A prosthetic hand turns on its forearm about this stem, 90 degrees each way, by hand. All distances run from the palm's wrist face toward the elbow.

The palm has a centring bore of 18.2 mm and four M3 inserts on an 18 mm radius, at 25, 155, 205 and 335 degrees. The screws come from the elbow side, through a 52 mm collar that lies against the palm and will be recessed for your part. The stem runs in a plastic bush of 20 mm bore, from 13.25 to 29.75 mm. A steel fork, 1.52 mm thick with a 17.4 mm gap, slides in sideways at 30.25 to 31.77 mm and must keep the hand from pulling off.

Eight wires of up to 1.3 mm pass through the middle and twist with the hand. The worst load is 28 N sideways, 133 mm beyond the palm's face. Keep it light. 50 a year.

The stem needs a smooth, true journal and little mass, so it is turned from 6061-T6 aluminium. Journal, groove and bore are cut in one chucking, which keeps them concentric.

The journal is 19.95 mm for the 20 mm bush. A 14 mm bore gives eight wires room to twist. At the bush's mouth the load makes 28 × 146 = 4,100 N mm, and the tube's modulus of 590 mm³ keeps that to 7 MPa.

The fork's groove is 17 mm across and 1.85 wide, which leaves a 1.5 mm wall. It lies beyond the bush, where the bending has gone. Another 3.2 mm of stem behind it holds the hand on.

A 42 mm flange, 2.5 mm thick, takes the four screws with 1.3 mm of metal outside their holes. An 18 mm pilot, 3 mm long, centres the stem in the palm. Edges at the bore's ends are broken, to spare the wires.

The part in build123d (millimetres):

```python
"""Wrist stem. x runs from the elbow's axis toward the fingers, and the palm's wrist face lies at x = 294."""

import math
from build123d import *

FACE_BACK = Rot(0, -90, 0)


def polar(r, angle):
    return r * math.cos(math.radians(angle)), r * math.sin(math.radians(angle))


def sunk(seats, depth):
    return [seat * Pos(0, 0, -depth) for seat in seats]


LEAD_IN = 0.5
CLEAR = {2.2: 2.6, 2.5: 2.9, 2.9: 3.4, 3: 3.4, 4: 4.5, 6: 6.2}
LINK_T = 1.52
WRIST_X = 282
HAND_X = 294
STEM_D = 19.95
STEM_BORE = 14
STEM_X = 259
STEM_FLANGE = (42, 2.5)
STEM_PILOT = (18, 3)
WRIST_BUSH = (20, 23, 16.5, 30, 1.5)
COLLAR_X = WRIST_X + 0.75
WRIST_SHIM, WAVE_WASHER = (20, 28, 0.5), (20.3, 28, 0.3, 1)  # bore, outside, thickness, working height. It is 1.9 high when free, and so takes up -0.7 to +0.9 of the printed lengths
WAVE_X = COLLAR_X - WRIST_SHIM[2] - WAVE_WASHER[3]
BUSH_X = WAVE_X - WRIST_SHIM[2] - WRIST_BUSH[4]
BUSH_END = BUSH_X + WRIST_BUSH[4] - WRIST_BUSH[2] - 0.5  # the forearm's housing stands 0.5 beyond the bush, and the steel fork (the keeper) bears on it alone
KEEPER_X = BUSH_END - LINK_T
GROOVE_X, STEM_GROOVE = KEEPER_X, (17, 1.85)
COLLAR_HOLES = [polar(18, angle) for angle in (25, 155, 205, 335)]
COLLAR_SEATS = [Pos(COLLAR_X + 3.5, y, z) * FACE_BACK for y, z in COLLAR_HOLES]


def boss(seats, d, low, high, mode=Mode.ADD):
    with Locations(*sunk(seats, -(low + high) / 2)):
        Cylinder(d / 2, high - low, mode=mode)


def bore(seats, d, low, high):
    boss(seats, d, low, high, Mode.SUBTRACT)


def outline(points, r=0, mode=Mode.ADD):
    face = Face(Wire.make_polygon(points))
    face = face if face.normal_at().Z > 0 else -face
    add(face.fillet_2d(r, face.vertices()) if r else face, mode=mode)


def turned(profile, axis=Axis.Z):
    """The half section (radius, length) revolved."""
    with BuildPart() as piece:
        with BuildSketch(Plane.XZ if axis == Axis.Z else Plane.XY):
            outline(profile if axis == Axis.Z else [(x, r) for r, x in profile])
        revolve(axis=axis)
    return piece.part


r, flange, groove = STEM_D / 2, HAND_X - STEM_FLANGE[1], GROOVE_X
pilot, end, inner = STEM_PILOT[0] / 2, HAND_X + STEM_PILOT[1], STEM_BORE / 2
with BuildPart() as stem:
    add(turned([(inner, STEM_X + LEAD_IN), (inner + LEAD_IN, STEM_X), (r - LEAD_IN, STEM_X), (r, STEM_X + LEAD_IN), (r, groove), (STEM_GROOVE[0] / 2, groove), (STEM_GROOVE[0] / 2, groove + STEM_GROOVE[1]), (r, groove + STEM_GROOVE[1]), (r, flange), (STEM_FLANGE[0] / 2, flange), (STEM_FLANGE[0] / 2, HAND_X), (pilot, HAND_X), (pilot, end - LEAD_IN), (pilot - LEAD_IN, end), (inner + LEAD_IN, end), (inner, end - LEAD_IN)], Axis.X))
    bore(COLLAR_SEATS, CLEAR[3], -10, 0)

result = stem.part
```
